- Ties two steel channels into one stiff base under a sliding tool saddle.
- The channels stand parallel, backs facing, 154 mm apart. Each is 126 mm high with a 5 mm back. Datum: mid-height, midway between them.
- A feed screw passes through, its axis 15 mm above the datum. The largest thing on that axis to enter the web is a nut flange of 34 mm diameter. Screw and nut are lowered in from above.
- Along the screw there is 25 mm of room at the tighter place.
- The channels' flanges point outward, their inner faces 58.5 mm above and below the datum. At one web a button box stands against the outside of one channel's back, from 39 mm below the datum to 29 mm above it. Screw heads must clear both.
- Locking the saddle squeezes the channels together with up to 5 kN, acting 84 mm above the datum.
- It must be removable.
- Two a year.

The squeeze acts above the channels and tries to fold them inward, so the tie must resist bending as well as compression. A bar across the bottom would leave the upper edges free. I use a plate nearly as deep as the channels: 120 mm high, 20 mm thick.

A notch open at the top, 40 mm wide and 66 mm deep, lets the screw drop in and leaves 3 mm beside the nut's flange. Its lower corners have a 12 mm radius, which suits a stout cutter and eases the stress.

Below the notch 54 mm of steel remains. If one web took all 5 kN, the stress there would be 5,000 x 117 / 9,720 + 5,000 / 1,080 = 65 MPa, well within S235.

Both ends are milled in one setup, because they set the distance between the channels. Each end has two blind M8 threads, one 38 mm above the datum and one 46 mm below it, for screws through the channel's back.

A third thread nearer the top has no place. At 52 mm above the datum, its 13 mm screw head would reach 58.5 mm and touch the flange, with no room for the radius in the channel's corner. I ask the channels' designer to leave out the 9 mm holes at that height. Two screws are enough: the squeeze tips the channel about the web's upper edge, and the low screw holds it with 5,000 x 25 / 105 = 1,190 N, a small load for an M8.

CAD program (OpenSCAD, mm):

```openscad
// Cross web, drawn lying flat: x runs across the channels and y up, both from the brief's datum; z runs along the feed screw, from one face of the plate.

$fn = 96;

eps = 0.01;
TAP = 8;
PITCH = 1.25;
CORE = 6.8;
TAP_DEPTH = 18;
CHANNEL_W = 38;
WEB_Y = 103;
BED_EDGE = WEB_Y + CHANNEL_W;
OVER_W = 64;
OVER_WEB_Y = BED_EDGE - OVER_W;
CROSS_WEB_H = 120;
CROSS_WEB_T = 20;
CROSS_WEB_SCREW_ZS = [-46, 38];  // their 13 mm heads stay clear of the channel's flanges, 58.5 from the datum
NOTCH_W = 40;
NOTCH_DEPTH = 66;
NOTCH_R = 12;
CORNER_R = 1;

// A blind tapped hole, going up along z from its mouth at the origin.
module tapped(size, core, pitch, depth) {
    drill_depth = depth + 3 * pitch;
    rotate_extrude()
        polygon([
            [0, -eps],
            [size / 2, -eps],
            [size / 2, depth],
            [core / 2, depth],
            [core / 2, drill_depth],
            [0, drill_depth + 0.3 * core]
        ]);
}

module cross_web_outline() {
    top = CROSS_WEB_H / 2;
    // outer corners
    offset(r = CORNER_R) offset(delta = -CORNER_R)
        // inner corners of the notch
        offset(r = -NOTCH_R) offset(delta = NOTCH_R)
            polygon([
                [OVER_WEB_Y, -top],
                [OVER_WEB_Y, top],
                [NOTCH_W / 2, top],
                [NOTCH_W / 2, top - NOTCH_DEPTH],
                [-NOTCH_W / 2, top - NOTCH_DEPTH],
                [-NOTCH_W / 2, top],
                [-OVER_WEB_Y, top],
                [-OVER_WEB_Y, -top]
            ]);
}

module cross_web_taps() {
    for (s = [-1, 1], z = CROSS_WEB_SCREW_ZS)
        translate([s * OVER_WEB_Y, z, CROSS_WEB_T / 2])
            rotate([0, -s * 90, 0])
                tapped(TAP, CORE, PITCH, TAP_DEPTH);
}

difference() {
    linear_extrude(height = CROSS_WEB_T) cross_web_outline();
    cross_web_taps();
}
```
